- Covers the spiral casing of a sweeper's suction fan, and carries motor and impeller, which must lift out upward as one unit.
- Datum: the fan's axis, vertical; x points to the outlet, and y lies in the same level plane.
- The casing's wall is aluminium, 2 mm thick and 100 mm high. From the outlet at x 420, y -345 it runs straight to x 24, then turns through quarter arcs of 321, 279 and 237 mm radius, each followed by 6 mm of straight. A last arc of 195 mm ends at the tongue, x 155, y -131.
- A straight wall leads from the tongue to x 420, y -76.
- Impeller: 340 mm across.
- Motor flange: 396 mm across, held by four M6 bolts on a 372 mm circle, on the x and y axes.
- Load: 11 kg and 6 N·m, at up to 4,000 rpm.
- 150 a year.

The impeller has to pass through the cover, so the central hole is 348 mm, 4 mm clear all round. The 396 mm flange then rests on a 24 mm wide ring and closes the hole again.

I use 6 mm aluminium 5052. It gives the four M6 threads one diameter of depth, so the bolts screw in from above with no nuts inside the casing. It also welds to the aluminium wall.

The outline follows the wall 8 mm outside its centre line, which leaves a ledge for the weld. Past the third arc it doesn't follow the tongue. One straight edge runs to the outlet's corner, which covers the last arc and the straight outlet wall with a simpler cut.

The plate is flat. The laser cuts the outline, the large hole and the bolt holes, and the four threads are tapped afterwards.

The part in build123d (millimetres):

```python
"""Scroll top."""

from math import cos, radians, sin
from build123d import *

X, Y, Z = Vector(1, 0, 0), Vector(0, 1, 0), Vector(0, 0, 1)


def walk(start, heading, steps, inset=0):
    """Stations (point, heading) at the ends of a curve's steps, inset to its right."""
    p, out = Vector(*start), []
    for step in [0, *steps]:
        way = X.rotate(Axis.Z, heading)
        if isinstance(step, tuple):
            arm = Z.cross(way) * step[0] * (1 if step[1] > 0 else -1)
            p, heading = p + arm - arm.rotate(Axis.Z, step[1]), heading + step[1]
        else:
            p = p + way * step
        out.append((p + X.rotate(Axis.Z, heading - 90) * inset, heading))
    return out


def curve(start, heading, steps, inset=0):
    """The lines and arcs of such a curve."""
    at = walk(start, heading, steps, inset)
    return [Edge.make_tangent_arc(a, X.rotate(Axis.Z, h), b) if isinstance(step, tuple) else Edge.make_line(a, b) for step, (a, h), (b, _) in zip(steps, at, at[1:])]


def closed(edges, *corners):
    """A face bounded by the edges, and by straight lines from their end through the corners back to their start."""
    points = [edges[-1] @ 1, *map(Vector, corners), edges[0] @ 0]
    return Face(Wire([*edges, *(Edge.make_line(a, b) for a, b in zip(points, points[1:]))]))


def holes_at(plane, points, d, depth=None):
    """Holes along a plane's normal: right through, or from the plane down to a depth."""
    return [Solid.make_cylinder(d / 2, depth or 6000, Plane(plane.location * Pos(*tuple(p)[:2], -(depth or 3000)))) for p in points]


def around(radius, count, first=0):
    return [(radius * cos(radians(first + 360 * k / count)), radius * sin(radians(first + 360 * k / count))) for k in range(count)]


PLATE_T = 6
IMPELLER_D = 340
SCROLL = ((420, -345), 180, [396, (321, -90), 6, (279, -90), 6, (237, -90), 6, (195, -50)])  # from the outlet's outer edge round to the tongue: its gap to the wheel grows from 33 there to 175
SCROLL_T = 2
DIFFUSER_ANGLE = 12
FAN_BOLTS = around(186, 4)
TONGUE = walk(*SCROLL, -SCROLL_T / 2)[-1][0]
DIFFUSER_L = (SCROLL[0][0] - TONGUE.X) / cos(radians(DIFFUSER_ANGLE))
OUTLET = Vector(SCROLL[0]), TONGUE + X.rotate(Axis.Z, DIFFUSER_ANGLE) * DIFFUSER_L  # between the scroll's end and the diffuser's

with BuildPart() as top:
    with BuildSketch():
        add(closed(curve(*SCROLL, -8)[:-2], OUTLET[1] + Y * 5))
    extrude(amount=PLATE_T, dir=Z)
    add(holes_at(Plane.XY, [(0, 0)], IMPELLER_D + 8), mode=Mode.SUBTRACT)
    add(holes_at(Plane.XY, FAN_BOLTS, 6), mode=Mode.SUBTRACT)

result = top.part
```
